Requirements for the axle that carries a trolley's wheel and takes its torque from a gear. Stations run outboard from the inner bearing's inboard face.

- Inner bearing 15 x 32 x 9: 0 to 9.
- Gear, bore 19.96, pressed on a 20 mm seat: hub from 11.8 to 27.5, with a keyway for a 6 x 6 x 12 key. Its inboard side has room for a circlip.
- Wheel bearing 20 x 42 x 12: 27.5 to 39.5.
- Rubber lip seal for a 25 mm shaft: 40 to 47. The fixed cover ends at 47.
- Wheel: seats at 56, centred by a 48 mm recess 3 mm deep, and held by three M6 screws on a 37 mm circle, 7 mm into the shaft.
- Loads: 700 N upward at 44.5; torque 69 N m at worst, both ways.
- Gear and bearings go on from the inboard end.
- Yearly need: 100.

Everything slides on from inboard, so the diameters only grow outward: 15, 20 and 25 mm, then the flange. The step to 20 stops the inner bearing and the step to 25 the wheel bearing. The gear sits against the wheel bearing, and a circlip in a 19 mm groove holds it there.

The press fit, 0.04 mm tight, carries the torque, with the key behind it. At the keyway, 3.5 mm deep, a round core of 16.5 mm is left: 16 x 69,000 / (π x 16.5³) = 78 MPa. That is low for quenched and tempered 42CrMo4. The same steel can be hardened locally where the seal's lip rubs.

The flange is part of the shaft, 8 mm thick and 47.88 mm across, so it slips into the wheel's recess. It begins 1 mm beyond the cover. Six M6 threads lie on its 37 mm circle, of which the wheel uses three. All seats are turned in one chucking, so they run true to each other, and then ground.

The model, in CadQuery:

```python
"""Output shaft. z runs outboard from the shaft's inboard end, which lies at station 0.5; names in _A are distances from the trolley's middle plane."""

import cadquery as cq

GEAR_W = 16
BEARINGS = {"608": (8, 22, 7), "6001": (12, 28, 8), "6002": (15, 32, 9), "6004": (20, 42, 12), "634": (4, 16, 5)}  # all sealed on both sides
HOUSING_A = 236
HOUSING_L = 52
CASE_A = HOUSING_A + HOUSING_L
CASE_T = 14.5
JOINT_A, GASKET_T = CASE_A + CASE_T, 0.5
LID_A = JOINT_A + GASKET_T
LID_ROOM = 18
LID_H = 37.5
OUTER_A = LID_A + LID_ROOM
GEAR_A = OUTER_A - 1 - GEAR_W
SEAL = (25, 40, 7)
SEAL_A = OUTER_A + BEARINGS["6004"][2]
SHAFT_A = 294
CLIP_GROOVE = (19, 1.3)  # DIN 471, 20 x 1.2
GEAR_KEY = (6, 12, 3.5, 2.8)
GEAR_KEY_A = (GEAR_A + CLIP_GROOVE[1] + OUTER_A) / 2
FLANGE_D, FLANGE_T, FLANGE_PCD = 48, 8, 37
HUB_A = LID_A + LID_H + 1 + FLANGE_T


def turned(points):
    """A solid of revolution about z from (diameter, z) corners."""
    return cq.Workplane("XZ").polyline([(d / 2, z) for d, z in points]).close().revolve(360, (0, 0, 0), (0, 1, 0))


def stepped(steps, start, ease=0.4):
    """Corners of a shaft from (diameter, end) steps, with each outer corner chamfered."""
    points, sizes = [], [0, *(d for d, _ in steps), 0]
    for k, (d, end) in enumerate(steps):
        points += [(d - 2 * ease, start), (d, start + ease)] if d > sizes[k] else [(d, start)]
        points += [(d, end - ease), (d - 2 * ease, end)] if d > sizes[k + 2] else [(d, end)]
        start = end
    return points


def keyway(shaft_d, key, z):
    """A closed keyway on the +x side of a shaft."""
    plane = cq.Plane(origin=(shaft_d / 2 - key[2], 0, z), xDir=(0, 0, 1), normal=(1, 0, 0))
    return cq.Workplane(plane).slot2D(key[1], key[0]).extrude(key[0])


OUTPUT_STEPS = [(d, a - SHAFT_A) for d, a in ((BEARINGS["6002"][0], JOINT_A), (BEARINGS["6004"][0], SEAL_A), (SEAL[0], HUB_A - FLANGE_T), (FLANGE_D - 0.12, HUB_A))]

groove = GEAR_A - SHAFT_A
shaft = (
    turned([(0, 0), *stepped(OUTPUT_STEPS, 0), (0, OUTPUT_STEPS[-1][1])])
    .cut(turned([(CLIP_GROOVE[0], groove), (FLANGE_D, groove), (FLANGE_D, groove + CLIP_GROOVE[1]), (CLIP_GROOVE[0], groove + CLIP_GROOVE[1])]))
    .cut(keyway(OUTPUT_STEPS[1][0], GEAR_KEY, GEAR_KEY_A - SHAFT_A))
    .faces(">Z")
    .workplane(origin=(0, 0, 0))
    .polarArray(FLANGE_PCD / 2, 0, 360, 6)
    .hole(6)
)

result = shaft
```
